- Top of an outrunner's rotor. It joins magnets, shaft and propeller, and turns clockwise seen from above at about 28,000 rpm.
- Datum: motor axis, z = 0 at the motor's seat.
- Shaft: 3.01 mm pin from z = 12.8 to 15.8, then 2.98 mm to 19.3; its collar stops at 12.8.
- Steel ring: 25.6 mm bore, 27.6 mm outside, top at z = 12.1.
- Fourteen magnets inside it, 4.2 mm wide, evenly spaced, tops at z = 11.3.
- Stator: 22 mm across; coils reach z = 12.5 and need cooling air.
- Propeller: 5.1 mm bore, opened to 6.1 mm at its foot by a 0.5 mm chamfer, hub 7 mm high. An M5 × 0.8 nut, 6 mm high, is tightened to 0.7 N·m and must not work loose.
- An otherwise equal rotor turns the other way; the two must be told apart.
- Loads: 8.5 N thrust, 0.17 N·m.
- 4,000 a year.

Propeller drag tries to turn the nut anticlockwise, so the stud is left-handed and drag tightens it. A dimple in its tip marks the hand.

Stud and bell are one piece of 7075-T6, turned and then milled, so that no joint lies between propeller and rotor. At 0.7 N·m the nut pulls with about 0.7/(0.2 × 0.005) = 700 N. Over the bored part of the stud, 12.6 mm², that is 56 MPa, far below the alloy's yield. A 0.4 mm fillet eases its root. The stud is 15.15 mm long, enough for hub and nut. Its thread is cut only from z = 22 to the tip: the nut sits at 23.35, and the bored part, which ends at 21, keeps its full 5 mm.

The 3.00 mm bore grips the pin only in the thick hub. Three tapering spokes with windows between them let air reach the coils; their undersides clear these by 0.3 mm.

The rim's spigot centres the steel ring with 0.04 mm play. Fourteen pockets in its lower edge, 4.26 mm wide, space the magnets without a separate jig.

The model, in FreeCAD:

```python
"""Bell LH. Left-hand stud, for the rotors that turn clockwise."""

import math

import FreeCAD as App
import Part
from FreeCAD import Vector

POLES = 14
MAGNET_W = 4.2
MAGNET_Z = 4.8
MAGNET_H = 6.5
POCKET_W, POCKET_H = MAGNET_W + 0.06, 1.2  # a comb on the bell spaces the magnets
BELL_D, RING_BORE, RING_Z, RING_H = 27.6, 25.6, 4.2, 7.9
BOND = 0.04  # play on diameter in a bonded seat
BELL_BORE, BELL_FLOOR, RIM_TOP = 22.6, 12.8, 13.2
WINDOWS_D, WINDOWS_Z = 23, 12.5
SEAT_D, SEAT_Z = 10, 16.35
SPOKES, SPOKE_ROOT_W, SPOKE_TIP_W, WINDOW_R = 3, 5.2, 2.4, 1.6
SPOKE_SLOT_W, SPOKE_SLOT_FROM, SPOKE_SLOT_TO = 1.7, 6.2, 8.4
STUD_D = 5
STUD_TOP = 31.5
STUD_ROOT_R = 0.4
DIMPLE_D = 1.6  # marks the left-hand thread
PIN_BORE = 3
PIN_L = 6.5


def turned(profile):
    """A solid of revolution about z from (radius, z) corners."""
    points = [Vector(r, 0, z) for r, z in profile]
    face = Part.Face(Part.makePolygon(points + points[:1]))
    return face.revolve(Vector(0, 0, 0), Vector(0, 0, 1), 360)


def polar(shape, count):
    """Copies of a shape, evenly spaced about z."""
    return [shape.rotated(Vector(0, 0, 0), Vector(0, 0, 1), i * 360 / count) for i in range(count)]


def upright_edges(shape, radius):
    """The straight edges whose middle lies at a radius from z."""
    return [e for e in shape.Edges if isinstance(e.Curve, Part.Line)
            and abs(math.hypot(e.CenterOfMass.x, e.CenterOfMass.y) - radius) < 0.01]


def bell_spokes():
    root, tip = SEAT_D / 2 - 1, BELL_D / 2 + 0.5
    hub_r = SEAT_D / 2 + 0.3
    corners = [(root, -SPOKE_ROOT_W / 2), (tip, -SPOKE_TIP_W / 2), (tip, SPOKE_TIP_W / 2), (root, SPOKE_ROOT_W / 2)]
    points = [Vector(x, y, WINDOWS_Z) for x, y in corners]
    spoke = Part.Face(Part.makePolygon(points + points[:1])).extrude(Vector(0, 0, SEAT_Z))
    hub = Part.makeCylinder(hub_r, SEAT_Z, Vector(0, 0, WINDOWS_Z))
    star = hub.multiFuse(polar(spoke, SPOKES)).removeSplitter()
    return star.makeFillet(WINDOW_R, upright_edges(star, hub_r))


def bell_windows():
    disc = Part.makeCylinder(WINDOWS_D / 2, SEAT_Z, Vector(0, 0, WINDOWS_Z))
    windows = disc.cut(bell_spokes()).removeSplitter()
    return [w.makeFillet(WINDOW_R, upright_edges(w, WINDOWS_D / 2)) for w in windows.Solids]


def bell_slots():
    a, b, r, z = SPOKE_SLOT_FROM, SPOKE_SLOT_TO, SPOKE_SLOT_W / 2, WINDOWS_Z
    outline = Part.Wire([
        Part.LineSegment(Vector(a, -r, z), Vector(b, -r, z)).toShape(),
        Part.Arc(Vector(b, -r, z), Vector(b + r, 0, z), Vector(b, r, z)).toShape(),
        Part.LineSegment(Vector(b, r, z), Vector(a, r, z)).toShape(),
        Part.Arc(Vector(a, r, z), Vector(a - r, 0, z), Vector(a, -r, z)).toShape(),
    ])
    return polar(Part.Face(outline).extrude(Vector(0, 0, SEAT_Z)), SPOKES)


BELL_TOP = [(STUD_D / 2 - 0.6, STUD_TOP), (STUD_D / 2, STUD_TOP - 0.6), (STUD_D / 2, SEAT_Z), (SEAT_D / 2, SEAT_Z), (BELL_D / 2 - 2, RIM_TOP + 1.4), (BELL_D / 2, RIM_TOP + 0.2)]
SPIGOT_Z = MAGNET_Z + MAGNET_H - POCKET_H

rim, pin_top = RING_Z + RING_H, BELL_FLOOR + PIN_L + 0.8
top = turned([(0, STUD_TOP), *BELL_TOP, (BELL_D / 2, rim), ((RING_BORE - BOND) / 2, rim), ((RING_BORE - BOND) / 2, SPIGOT_Z), (BELL_BORE / 2, SPIGOT_Z),
              (BELL_BORE / 2, BELL_FLOOR), (PIN_BORE / 2, BELL_FLOOR), (PIN_BORE / 2, pin_top), (0, pin_top + 0.9)])
stud_root = [e for e in top.Edges if isinstance(e.Curve, Part.Circle)
             and abs(e.Curve.Center.z - SEAT_Z) < 0.01 and abs(e.Curve.Radius - STUD_D / 2) < 0.01]
top = top.makeFillet(STUD_ROOT_R, stud_root)

pocket_l = RING_BORE - BELL_BORE + 1
pocket = Part.makeBox(pocket_l, POCKET_W, POCKET_H, Vector((RING_BORE - pocket_l) / 2, -POCKET_W / 2, SPIGOT_Z))
top = top.cut(polar(pocket, POLES))

between_spokes = Part.makeCylinder(BELL_D, SEAT_Z - RIM_TOP, Vector(0, 0, RIM_TOP)).cut(bell_spokes())
top = top.cut(between_spokes).removeSplitter()
top = top.cut(bell_windows()).removeSplitter()
top = top.cut(bell_slots())

dimple = Part.makeCone(0, DIMPLE_D / 2, DIMPLE_D / 2, Vector(0, 0, STUD_TOP - DIMPLE_D / 2))
top = top.cut(dimple)

result = top.removeSplitter()
Part.show(result)
```
